- This part ties the back of a toy spider to the tail of the power module below it, on one side.
- Datum: the foremost pin. Distances run rearward, then down.
- Inboard is a top panel, pinned at 0 and at 24 mm.
- Outboard is a straight beam, pinned at 0, 8 and 16 mm.
- The module's tail has one pin hole, 48 mm back and 32 mm down.
- All pins are 4.8 mm snap pins across the spider. Their lips catch a shoulder 3.0 mm from the middle of this part's layer.
- Panel and beam leave 8.2 mm between their faces.
- Picked up by the back, the 620 g spider may put 10 N on the tail pin.
- 60,000 a year; built and taken apart by hand.

The tail hole sits 24 mm back and 32 mm down from the rearmost panel pin. That is a 3-4-5 triangle with a 40 mm slope, exactly five pitches of 8 mm. So the beam runs level through the pins, bends there by 53 degrees, and its fifth hole on the slope meets the module. Every hole keeps the 8 mm spacing. The level run has one more hole in front of the first pin.

With 10 N on the tail pin, the lever to the bend is 24 mm. That is 240 N mm, or about 5 MPa across the hole there, in ABS 7.6 mm wide and 7.8 thick.

Injection moulding suits it: all ten holes point one way, so two plates parted at half the thickness form everything. Each hole has a recess at both mouths, for a pin's collar or its lip. Pockets between the holes keep the walls thin.

The part in build123d (millimetres):

```python
"""Bent strip. The origin is the middle of the spare front hole, 8 mm in front of the foremost pin; x runs rearward and y down."""

import math
from functools import cache
from build123d import *

PITCH = 8
THICK = 7.8  # along a hole
WIDE = 7.6  # across a beam; 7.4 would leave too thin a rim
DRAFT, EDGE = 0.6, 0.25  # EDGE: the radius round a face
HOLE = 4.9
RECESS, RECESS_DEEP, RECESS_LEAD, SHOULDER = 6.2, 0.9, 20, 0.2  # takes a pin's collar or lip; its wall and its chamfered shoulder lead the pin in
POCKET_WIDE, POCKET_DEEP = 5.2, 2.8  # coring between two holes
CROSS, CROSS_ARM = 4.74, 1.9  # a cross hole grips the axle's tips
HALF, RADIUS = THICK / 2, WIDE / 2
SEAT = HALF - RECESS_DEEP  # from the middle of a hole to the shoulder that a lip catches
Z = Vector(0, 0, 1)


def drafted(depth):
    return depth * math.tan(math.radians(DRAFT))


def rims(part, axis=Axis.Z):
    """The outer edges of the two faces that lie furthest along an axis."""
    faces = part.faces().group_by(axis)
    return [edge for face in faces[0] + faces[-1] for edge in face.outer_wire().edges()]


@cache
def pin_hole(both_ends=True):
    """Round hole along z. With both_ends it has two recesses and two core pins; else one of each, at +z."""
    mouth = RECESS / 2 - (RECESS_DEEP - SHOULDER) * math.tan(math.radians(RECESS_LEAD))
    upper = [(HOLE / 2 + drafted(SEAT), SEAT), (mouth, SEAT + SHOULDER), (RECESS / 2, HALF), (RECESS / 2, HALF + 0.1), (0, HALF + 0.1)]
    lower = [*[(r, -z) for r, z in reversed(upper)], (HOLE / 2, 0)] if both_ends else [(0, -HALF - 0.1), (HOLE / 2 - drafted(HALF + 0.1), -HALF - 0.1)]
    with BuildPart() as hole:
        with BuildSketch(Plane.XZ):
            Polygon(*lower, *upper, align=None)
        revolve(axis=Axis.Z)
    return hole.part


@cache
def cross(tips, arm):
    with BuildSketch() as section:
        Rectangle(2 * tips, arm)
        Rectangle(arm, 2 * tips)
        Circle(tips / 2, mode=Mode.INTERSECT)
    return section.sketch


@cache
def cross_hole(half=HALF + 0.1):
    with BuildPart() as hole:
        extrude(cross(CROSS, CROSS_ARM), half, both=True, taper=-DRAFT)
    return hole.part


@cache
def pockets(span):
    """The waisted pockets in both faces between two holes, span apart along x."""
    with BuildPart() as cores:
        for side in (1, -1):
            with BuildSketch(Plane.XY.offset(side * HALF)):
                Rectangle(span, POCKET_WIDE)
                with GridLocations(span, 0, 2, 1):
                    Circle(RADIUS, mode=Mode.SUBTRACT)
            extrude(amount=-side * POCKET_DEEP, taper=DRAFT)
    return cores.part


def row(count):
    return [(k, 0) for k in range(count)]


STRIP = row(5) + [(4 + 0.6 * k, 0.8 * k) for k in range(1, 6)]  # bent on a 3-4-5 triangle
cells = STRIP
crosses = ()

holes = [Vector(cell) * PITCH for cell in cells]
bends = [b for a, b, c in zip(holes, holes[1:], holes[2:]) if (b - a).cross(c - b).length > 0]
corners = [holes[0], *bends, holes[-1]]
with BuildPart() as beam:
    with BuildSketch():
        for a, b in zip(corners, corners[1:]):
            SlotCenterPoint((a + b) / 2, b, WIDE)
    extrude(amount=HALF, both=True, taper=DRAFT)
    fillet(rims(beam), EDGE)
    add([Pos(at) * (cross_hole() if k in crosses else pin_hole()) for k, at in enumerate(holes)], mode=Mode.SUBTRACT)
    add([Plane((a + b) / 2, x_dir=b - a, z_dir=Z) * core for a, b in zip(holes, holes[1:]) for core in pockets(round((b - a).length, 2)).solids()], mode=Mode.SUBTRACT)

result = beam.part
```
